Pilots hold a simulator's control wheel by two upright grips, one on each side of a steel hub. The hub is 80 mm wide, 60 mm high and 25 mm thick, and the hands should be 300 to 350 mm apart. Design the piece that runs from the hub's side to the hand, with at least 80 mm of straight grip. A pilot may push or pull with 450 N on one grip, along the wheel's axis. At full turn the piece lies against a stop between 54 and 87 mm from that axis, so it must run straight out there. Sixteen a year.

The worst place is the root at the hub. A 450 N pull at the top of the grip bends it over 125 mm and twists it over 150 mm. In 22 × 2 mm tube that comes to about 140 MPa combined, safe for S235. The 22 mm diameter also fits a hand without a sleeve.

One bend makes the whole part: 125 mm out from the hub, then 150 mm up. That puts the grips 330 mm apart. The bend radius is 55 mm, two and a half diameters. It leaves 95 mm of straight grip, and the outward leg stays straight to 110 mm from the wheel's axis, past the stop's contact.

The piece is flat and alike on both faces, so turning it over makes the other hand. The root is welded to the middle of the hub's side. The open top takes a push-in plug.

CAD program (build123d, mm):

```python
"""Horn. The wheel's axis is z, the hub lies between z = 0 and z = 25, and up is -y."""

from build123d import *

TUBE_WALL = 2
WHEEL_HUB = (80, 60)
WHEEL_HUB_T = 25
HORN_D = 22
HORN = (125, 150)
HORN_PATH = [Vector(WHEEL_HUB[0] / 2, 0, WHEEL_HUB_T / 2), Vector(WHEEL_HUB[0] / 2 + HORN[0], 0, WHEEL_HUB_T / 2), Vector(WHEEL_HUB[0] / 2 + HORN[0], -HORN[1], WHEEL_HUB_T / 2)]
points = HORN_PATH
d = HORN_D
radius = 55

with BuildPart() as part:
    with BuildLine() as path:
        FilletPolyline(*points, radius=radius)
    with BuildSketch(Plane(points[0], z_dir=points[1] - points[0])):
        Circle(d / 2)
        Circle(d / 2 - TUBE_WALL, mode=Mode.SUBTRACT)
    sweep(path=path.wire())

result = part.part
```
